Left wing panel of a 750 g radio-controlled glider. x is outboard from the aircraft's centre, y aft from its nose, z up from its belly.
- Fuselage slot, x 0 to 40: flat-bottomed section, y 261 to 455, sole at z 68, 23 mm thick.
- Right wing: meets it at x 0, with a 16 mm round socket at y 286 and a matching knob at y 385, necks 14.4 mm.
- Spar: 8 mm tube along y 320, z 78, ending at x 380; slides in from the root. A cover 379.7 × 35.7 × 8 mm, centred at x 204, closes its way.
- Motor wires rise at the root, y 421 to 437, 7 mm into this panel.
- Aileron: x 128 to 452, 25 mm chord, hinged at the sole.
- Its servo: 22.8 × 12.2 mm case, arm at x 161, y 353; lead leaves at x 64, y 352.
- Lift 15 N at x 290. Exposed area at least 9 dm²; tip within x 775.
- Must help the aircraft roll level. Foam tools fill 3 mm or more. 20,000 a year.

The panel must be light, carry 15 N and hold a spar, a servo and leads. I mould it in bead foam, with everything sunk into the flat sole so that the pockets draw one way with 2° of draft.

The chord tapers from 194 mm to 160 at x 490, which gives about 10 dm² outside the fuselage. From there the tip sweeps up 83 mm to x 685. That gives the levelling effect while the spar stays straight. A little wash-out makes the tip stall last, and the trailing edge is 3.1 mm, just above what the tool fills.

The spar's bed grips at both ends, x 0 to 54 and 354 to 380. Between them it has 0.3 mm of play on diameter, so the tube slides in without rubbing all the way. The lead's channel runs 4 mm deeper than the cover's recess, so the cover also keeps the lead in. The root carries its knob at y 286 and its socket at y 385, and the barb of 0.8 mm a side snaps in foam.

The part in build123d (millimetres):

```python
"""Left wing."""

import math
from bisect import bisect
from functools import cache
from build123d import *

FOAM_DRAFT = 2  # of bays, pockets and covers; seats that grip have none
MOTOR_WELL = (421, 437, 7)  # y0, y1, half width of the motor wires' way between the wing roots
SOLE_Z = 68
WING = [
    (42, 261, 455, SOLE_Z, SOLE_Z, 23), (490, 278, 438, SOLE_Z, SOLE_Z, 17), (530, 281, 435, 70, 70, 16),
    (570, 287, 431, 78, 79, 15), (605, 299, 426, 90, 92, 14), (635, 316, 421, 107, 109, 13),
    (660, 338, 415, 127, 129, 11), (676, 361, 408, 143, 144, 9), (682, 377, 403, 148, 149, 7), (685, 388, 399, 151, 151, 4)]  # the tips have a degree of wash-out, and stall last
CLARK_Y_UPPER = [(100, 0), (90, 2.8), (80, 5.22), (70, 7.35), (60, 9.15), (50, 10.52), (40, 11.4), (30, 11.7), (20, 11.36), (10, 9.6), (5, 7.9), (1.25, 5.45), (0, 3.5)]
CLARK_Y_LOWER = [(1.25, 1.93), (5, 0.93), (10, 0.42), (20, 0)]
CLARK_Y_DEPTH = 11.7
EDGE_T, TIP_EDGE_T = 3.1, 4.6  # trailing edges, as thin as foam fills; the second is measured upright on the steep tip
SPAR_D, SPAR_L, SPAR_Y, SPAR_Z = 8, 760, 320, 78
SPAR_PLAY, SPAR_RELIEF = 0.3, 300  # the spar bears at both ends of each wing, and has play over this length between, so that it slides in
COVER_W, COVER_T, COVER_X0, COVER_X1 = 36, 8, 14, 394
COVER_X = (COVER_X0 + COVER_X1) / 2
LEAD_Y, LEAD_W, LEAD_OUT = 332, 9, (64, 352)  # the aileron lead's channel, and x and y where it opens in the sole, outside the fuselage
KEY_Y, KEY_D, KEY_BARB = (286, 385), 16, 0.8  # interlocking knobs of the roots
AILERON_X, AILERON_CHORD, AILERON_HORN_X = (128, 452), 25, 163
AILERON_SERVO_AHEAD = 72  # of the hinge
TAIL_Z = 56
ELEVATOR_Y = 876
ELEVATOR_HORN_X = 10.5
RUDDER_Y = 854
RUDDER_HORN_Z = 77
TAPE_W = 19
HINGE_GAP = 0.5
END_GAP = 1
GRIP = 6
HORN_T = 1.6
HORN_HOLES = (11, 16)
Z_BEND = 3
CLAMP_WIRE_Z = 3
TAIL_SERVO_Y, TAIL_SERVO_Z, TAIL_WIRE_X = 326, 50, 31
SERVO_9G = dict(l=22.8, w=12.2, ears=32.3, ear_t=2.5, pitch=27.8, hole=2, up=6.8, down=15.9, axis=6.1, collar=11.6, collar_h=4, spline=4.8, spline_h=3, screw=2)
HUB_FLOOR = 1.2
ARM_T = 1.5
ARM_HOLES = (8.6, 11.2, 13.7, 16.2)


def row_at(rows, s):
    """The row at station s, on curves that pass through all rows and never overshoot them."""
    k = min(max(bisect([r[0] for r in rows], s) - 1, 0), len(rows) - 2)
    step = rows[k + 1][0] - rows[k][0]
    t = (s - rows[k][0]) / step

    def slope(i, j):
        spans = [(rows[m + 1][0] - rows[m][0], rows[m + 1][j] - rows[m][j]) for m in (i - 1, i) if 0 <= m < len(rows) - 1]
        (h0, d0), (h1, d1) = spans[0], spans[-1]
        return 3 * (h0 + h1) / ((h0 + 2 * h1) * h0 / d0 + (2 * h0 + h1) * h1 / d1) if d0 * d1 > 0 else 0

    return (s, *((1 + 2 * t) * (1 - t) ** 2 * rows[k][j] + t * (1 - t) ** 2 * step * slope(k, j)
                 + t * t * (3 - 2 * t) * rows[k + 1][j] + t * t * (t - 1) * step * slope(k + 1, j) for j in range(1, len(rows[0]))))


def stations(rows, most):
    """The rows, with more between them where they lie further apart than most."""
    out = []
    for a, b in zip(rows, rows[1:]):
        parts = math.ceil(math.hypot(b[0] - a[0], max(abs(v - u) for u, v in zip(a[1:], b[1:]))) / most)
        out += [row_at(rows, a[0] + (b[0] - a[0]) * k / parts) for k in range(parts)]
    return out + [rows[-1]]


def closed(*edges):
    """The edges, and a straight line from the end of the last back to the start of the first."""
    return Wire([*edges, Edge.make_line(edges[-1] @ 1, edges[0] @ 0)])


def outline(plane, points, r=0):
    with BuildSketch(plane) as shape:
        Polygon(*points, align=None)
        if r:
            fillet(shape.vertices(), r)
    return shape.sketch


def window(plane, u0, u1, v0, v1, r=0):
    return outline(plane, [(u0, v0), (u1, v0), (u1, v1), (u0, v1)], r)


def wing_section(row, thinner=0):
    x, lead, trail, z_lead, z_trail, thick = row
    at = lambda u, h, lip=0: Vector(x, lead + (trail - lead) * u / 100, z_lead + (z_trail - z_lead) * u / 100 + thick * h / CLARK_Y_DEPTH + lip)
    ordinates, edge = CLARK_Y_UPPER + CLARK_Y_LOWER, min(EDGE_T + (z_trail - SOLE_Z) / 35, TIP_EDGE_T) - 2 * thinner
    run = [0]
    for a, b in zip(ordinates, ordinates[1:]):
        run.append(run[-1] + math.dist(a, b))
    skin = Edge.make_spline([at(u, h, edge * (u / 100) ** 3) for u, h in CLARK_Y_UPPER] + [at(u, h) for u, h in CLARK_Y_LOWER], parameters=run)
    return closed(skin, Edge.make_line(skin @ 1, at(100, 0)))


@cache
def wing_blank():
    """The left wing with its aileron: a parallel root, a tapered panel and the upswept tip."""
    with BuildPart() as wing:
        add(Solid.make_loft([wing_section(row) for row in ((-KEY_D, *WING[0][1:]), *WING[:2])], ruled=True))
        add(Solid.make_loft([wing_section(row) for row in stations(WING, 14) if row[0] >= WING[1][0]]))
    return wing.part


SWEEP = math.atan2(WING[0][2] - WING[1][2], WING[1][0] - WING[0][0])
AILERON_Y = WING[0][2] - (AILERON_HORN_X - WING[0][0]) * math.tan(SWEEP) - AILERON_CHORD
AILERON_HINGE = {s: Plane((s * AILERON_HORN_X, AILERON_Y, SOLE_Z), (s * math.sin(SWEEP), math.cos(SWEEP), 0), (0, 0, -1)) for s in (1, -1)}
AILERON_SPAN = tuple(x - AILERON_HORN_X for x in AILERON_X)
ELEVATOR_HINGE = Plane((ELEVATOR_HORN_X, ELEVATOR_Y, TAIL_Z - GRIP / 2), (0, 1, 0), (0, 0, -1))
RUDDER_HINGE = Plane((-GRIP / 2, RUDDER_Y, RUDDER_HORN_Z), (0, 1, 0), (-1, 0, 0))
SURFACES = {
    "left aileron": (AILERON_HINGE[1], HORN_HOLES[1], 1, ARM_HOLES[1], 20),
    "right aileron": (AILERON_HINGE[-1], HORN_HOLES[1], -1, ARM_HOLES[1], 20),
    "elevator": (ELEVATOR_HINGE, HORN_HOLES[1], 1, ARM_HOLES[1], 25),
    "rudder": (RUDDER_HINGE, HORN_HOLES[1], -1, ARM_HOLES[1], 25)}
CLAMP_SHOULDER = HORN_T / 2 + 0.1
WIRE_V = CLAMP_SHOULDER + CLAMP_WIRE_Z
spline_top = lambda s: s["up"] + s["collar_h"] + s["spline_h"]
ARM_MID = spline_top(SERVO_9G) + HUB_FLOOR - ARM_T / 2
SERVO_SUNK = SERVO_9G["w"] / 2 + 0.2


def spot(frame, *local):
    return frame.from_local_coords(local)


def servo_frame(name):
    """Origin on the underside of the ears, z along the output, x toward the lead's end."""
    frame, _, side, _, _ = SURFACES[name]
    if "aileron" in name:
        return Plane(spot(frame, -AILERON_SERVO_AHEAD, side * (WIRE_V - Z_BEND - ARM_MID), -SERVO_SUNK), -frame.x_dir, frame.y_dir * side)
    return Plane((side * (TAIL_WIRE_X + Z_BEND - ARM_MID), TAIL_SERVO_Y, TAIL_SERVO_Z), (0, 1, 0), (side, 0, 0))


def hinge_cut(frame, span, land=True):
    """What a wing, tailplane or fin loses to its control surface, with the flat land for the tape."""
    with BuildPart() as cut:
        extrude(window(frame, -HINGE_GAP, 60, span[0] - END_GAP, span[1] + END_GAP), 20, both=True)
        if land:
            extrude(window(frame, -TAPE_W / 2 - 0.5, 0, span[0] - END_GAP, span[1] + END_GAP), 20)
    return cut.part


def servo_pocket(frame, reach):
    """Room for a servo that lies on its side, open toward the frame's +y."""
    s, play = SERVO_9G, 0.1
    near, far, ear = s["axis"] + play, s["axis"] - s["l"] - play, (s["ears"] - s["l"]) / 2
    top, hub = s["up"] + s["collar_h"] + play, ARM_MID + 3
    plan = [(far, -s["down"] - play), (near, -s["down"] - play), (near, -play), (near + ear, -play), (near + ear, s["ear_t"] + 0.5), (near, s["ear_t"] + 0.5),
            (near, top), (near + 5, top), (near + 5, hub), (-near - 5, hub), (-near - 5, top), (far, top), (far, s["ear_t"] + 0.5), (far - ear, s["ear_t"] + 0.5), (far - ear, -play), (far, -play)]
    with BuildPart() as pocket:
        extrude(outline(Plane(spot(frame, 0, -s["w"] / 2, 0), frame.x_dir, -frame.y_dir), plan), -reach, taper=-FOAM_DRAFT)
    return pocket.part


def wing_root_cuts(side):
    """The root's end with its knob and socket, and the well for the motor's wires."""
    knob_y, socket_y = KEY_Y[::side]
    reach = math.sqrt(KEY_D * KEY_BARB - KEY_BARB ** 2)
    with BuildPart() as cuts:
        with BuildSketch(Plane.XY.offset(SOLE_Z - 5)):
            add(window(Plane.XY, -30, 0, 240, 470))
            with Locations((-reach, knob_y)):
                Circle(KEY_D / 2, mode=Mode.SUBTRACT)
            with Locations((reach, socket_y)):
                Circle(KEY_D / 2)
            add(window(Plane.XY, -MOTOR_WELL[2], MOTOR_WELL[2], *MOTOR_WELL[:2], 3))
        extrude(amount=40)
    return cuts.part


def spar_bed(x0, x1):
    """The room for the spar from x0 to x1, about the middle of its cover."""
    r, wide, half = SPAR_D / 2, (SPAR_D + SPAR_PLAY) / 2, SPAR_RELIEF / 2
    with BuildPart() as bed:
        revolve(outline(Plane.XY, [(x0, 0), (x0, r), (-half, r), (5 - half, wide), (half - 5, wide), (half, r), (x1, r), (x1, 0)]), Axis.X)
    return bed.part


@cache
def wing_pockets():
    """All that is sunk into the sole: cover recess, spar and lead channels, servo pocket."""
    under, servo = Plane.XY.offset(SOLE_Z - 2), servo_frame("left aileron")
    lead_x = spot(servo, 0, 0, 4 - SERVO_9G["down"]).X
    (x0, y1), y0 = LEAD_OUT, LEAD_Y - LEAD_W / 2
    channel = [(x0 - LEAD_W / 2, y0), (lead_x + 3, y0), (lead_x + 3, servo.origin.Y - 4), (lead_x - 13, servo.origin.Y - 4), (lead_x - 13, y0 + LEAD_W),
               (x0 + LEAD_W / 2, y0 + LEAD_W), (x0 + LEAD_W / 2, y1), (x0 - LEAD_W / 2, y1)]
    with BuildPart() as pockets:
        extrude(window(under, COVER_X0, COVER_X1, SPAR_Y - COVER_W / 2, SPAR_Y + COVER_W / 2, 6), COVER_T + 2, taper=FOAM_DRAFT)
        with Locations(Location((COVER_X, SPAR_Y, SPAR_Z), (-90, 0, 0))):
            add(spar_bed(-COVER_X, SPAR_L / 2 + SPAR_PLAY - COVER_X))
        extrude(window(under, -1, SPAR_L / 2 + 1, SPAR_Y - SPAR_D / 2 - 2 * SPAR_PLAY, SPAR_Y + SPAR_D / 2 + 2 * SPAR_PLAY), SPAR_Z - SOLE_Z + 2, taper=FOAM_DRAFT)
        extrude(outline(under, channel), COVER_T + 6, taper=FOAM_DRAFT)
        add(servo_pocket(servo, 15))
    return pockets.part


@cache
def wing(side):
    """A wing as it lies on the left; the two differ in their knobs."""
    with BuildPart() as panel:
        add(wing_blank())
        add(wing_root_cuts(side), mode=Mode.SUBTRACT)
        add(wing_pockets(), mode=Mode.SUBTRACT)
        add(hinge_cut(AILERON_HINGE[1], AILERON_SPAN, land=False), mode=Mode.SUBTRACT)
    return panel.part


result = wing(1)
```
